This part holds nine roller pins of a mecanum wheel and connects the wheel to its drive. 100 a year, for indoor robots.

Datum: wheel axis; z outward from the wheel's inner face; mm.

- Bearing: greased 8.0 bore from z −3.6 to 6.0, in a boss 12 across.
- Drive gear: socket from z −9.8 to −3.8, 8.0 across with flats 6.2 apart. A central M3 bolt clamps both.
- Outer rim: joint at z 9.4, hub radius 13.2; pegs 3 across, 2 long, at radius 10.2, ±120°; M2 × 8 screws at radius 10, at 60°, 180°, 300°, heads seated at z 6.4.
- Rollers: every 40° from 0°, centres at radius 18.2, z 11.6, axes at 45°, outer ends toward rising angle; 18 long, 8.6 across, 6.6 at ends.
- Pins: 2 × 24, tails knurled to 2.2, tips 11.2 beyond the roller's middle; removable.
- Load at the floor: 4 N upward at z 11.6, 3 N along the axle; torque 0.13 N m.

Rim and axle are one PLA print, which removes a joint that would have to carry torque. The axle is 7.8 mm in the 8.0 mm bore. A well round it takes the bearing boss, so the bearing ends only 5.6 mm from the upward load. The moment is 4 × 5.6 + 3 × 22.5 = 90 N mm. On a 7.8 mm axle with a 3.4 mm hole that is 2.0 MPa.

It is filament printed on the joint face. The axle then stands upright and comes out round, with supports under the teeth. Its layers lie across the axis, but the bolt through the centre keeps them pressed together.

Two flats 6 mm apart drive the gear. The pin seats are 2.1 mm, so the 2.2 mm knurl bites without glue. Each seat's mouth lets the tail stand out 0.8 mm for pliers. The roller beds have 0.4 mm of clearance, and all teeth and lugs stay within radius 21.7, clear of the floor.

CAD program (CadQuery, mm):

```python
"""Inner rim A."""

import cadquery as cq

FIT = 0.1  # seats, a side
LEAD_IN = 0.4
CLEAR_D = 2.4
SINK_D = 4.3
PIN_SEAT = 2.1
PIN_LEAD = 0.3
WIDTH = 82
WHEEL_R = 22.5
WHEEL_W = 22
WHEEL_X = WIDTH / 2 - WHEEL_W
ROLLERS, ROLLER_SKEW, ROLLER_L = 9, 45, 18
ROLLER_CIRCLE, ROLLER_Z = 18.2, 11.6
ROLLER_R, ROLLER_END_R = WHEEL_R - ROLLER_CIRCLE, 3.3
ROLLER_GAP = 0.4
ROLLER_PIN, ROLLER_PIN_TIP, ROLLER_PIN_TAIL = 24, 11.2, 0.8  # its tail stands out for the pliers
TOOTH_R = 21.7
HUB_R, HUB_SPLIT, INNER_FACE_R, INNER_TOOTH = 13.2, 9.4, 15.5, 5.6
ROLLER_LUG_D = 4.6
RIM_SCREWS, RIM_SCREW_R, RIM_SCREW_Z = 3, 10, 6.4
RIM_PEG_R, RIM_PEG_H = 10.2, 2
AXLE_D = 7.8
AXLE_FLATS = 6
AXLE_SHOULDER = 6.4
AXLE_GRIP = 6
BOSS_D = 12
BOLT_HOLE = 3.4
GEAR_X = 11.2
GEAR_W = 4
PEG_D = 3
SIDES = (-1, 1)


def lead_in(diameter, z, way, size=PIN_LEAD):
    """The countersink of a hole whose mouth lies at z, and which runs on upward (1) or downward (-1)."""
    return cq.Workplane(obj=cq.Solid.makeCone(
        diameter / 2 + size, diameter / 2 - size, 2 * size, cq.Vector(0, 0, z), cq.Vector(0, 0, way)))


def roller_place(k, hand=1):
    """Roller k in its wheel; its own z runs along its pin, toward the outer rim."""
    turn = cq.Location((0, 0, 0), (0, 0, 1), k * 360 / ROLLERS)
    return turn * cq.Location((ROLLER_CIRCLE, 0, ROLLER_Z), (1, 0, 0), -hand * ROLLER_SKEW)


def barrel(more=0):
    """A roller's outside; its crown lies on the wheel's circle."""
    half = ROLLER_L / 2 + more
    return (
        cq.Workplane("XZ")
        .moveTo(ROLLER_END_R + more, -half)
        .threePointArc((ROLLER_R + more, 0), (ROLLER_END_R + more, half))
        .lineTo(0, half)
        .lineTo(0, -half)
        .close()
        .revolve(360, (0, 0, 0), (0, 1, 0))
    )


def roller_bed():
    """A roller's room in the rims, open outward, which notches them into teeth."""
    opening = cq.Workplane("XY").box(
        2 * ROLLER_R, 2 * (ROLLER_END_R + ROLLER_GAP - FIT), ROLLER_L + 2 * ROLLER_GAP, centered=(False, True, True))
    return barrel(ROLLER_GAP).union(opening)


def rim_screws(z):
    return cq.Workplane("XY", origin=(0, 0, z)).polarArray(RIM_SCREW_R, 180 / RIM_SCREWS, 360, RIM_SCREWS)


def rim_pegs():
    return cq.Workplane("XY", origin=(0, 0, HUB_SPLIT)).polarArray(RIM_PEG_R, 360 / RIM_SCREWS, 360 / RIM_SCREWS, 2)


def make_inner_rim_a():  # in one with its axle
    bore, axle, end = BOSS_D / 2 + ROLLER_GAP, AXLE_D / 2, GEAR_X + GEAR_W - AXLE_GRIP - WHEEL_X
    mouth = ROLLER_PIN_TIP - ROLLER_PIN + ROLLER_PIN_TAIL
    rollers = [roller_place(k) for k in range(ROLLERS)]
    rim = (
        cq.Workplane("XZ")
        .polyline([
            (bore + LEAD_IN, 0), (INNER_FACE_R, 0), (TOOTH_R - 1, INNER_TOOTH - 1), (TOOTH_R - 1, INNER_TOOTH), (HUB_R + 2, INNER_TOOTH), (HUB_R, INNER_TOOTH + 2),
            (HUB_R, HUB_SPLIT), (BOLT_HOLE / 2, HUB_SPLIT), (BOLT_HOLE / 2, end), (axle - LEAD_IN, end), (axle, end + LEAD_IN),
            (axle, AXLE_SHOULDER - LEAD_IN), (axle + LEAD_IN, AXLE_SHOULDER), (bore, AXLE_SHOULDER), (bore, LEAD_IN)])
        .close()
        .revolve(360, (0, 0, 0), (0, 1, 0))
    )
    for s in SIDES:  # flats for the gear
        flat = [(AXLE_FLATS / 2 - LEAD_IN, end), (AXLE_FLATS / 2, end + LEAD_IN), (AXLE_FLATS / 2, end + AXLE_GRIP + 2 * FIT), (AXLE_D, end + AXLE_GRIP + 2 * FIT), (AXLE_D, end)]
        rim = rim.cut(cq.Workplane("XZ").polyline([(s * x, z) for x, z in flat]).close().extrude(AXLE_D, both=True))

    lug = cq.Workplane("XY", origin=(0, 0, mouth)).circle(ROLLER_LUG_D / 2).extrude(ROLLER_LUG_D)
    for place in rollers:
        rim = rim.union(cq.Workplane(obj=lug.val().moved(place)))
    rim = rim.intersect(cq.Workplane("XY").circle(TOOTH_R).extrude(WHEEL_W, both=True))  # clear of the floor when the tyres give

    pin = cq.Workplane("XY").circle(PIN_SEAT / 2).extrude(-ROLLER_PIN)
    for tool in (roller_bed(), pin, lead_in(PIN_SEAT, mouth, 1)):
        for place in rollers:
            rim = rim.cut(cq.Workplane(obj=tool.val().moved(place)))

    return (
        rim
        .cut(rim_pegs().circle(PEG_D / 2 + FIT).extrude(-(RIM_PEG_H + LEAD_IN)))
        .cut(rim_screws(RIM_SCREW_Z).circle(SINK_D / 2).extrude(-WHEEL_W))
        .cut(rim_screws(RIM_SCREW_Z).circle(CLEAR_D / 2).extrude(WHEEL_W))
    )


result = make_inner_rim_a()
```
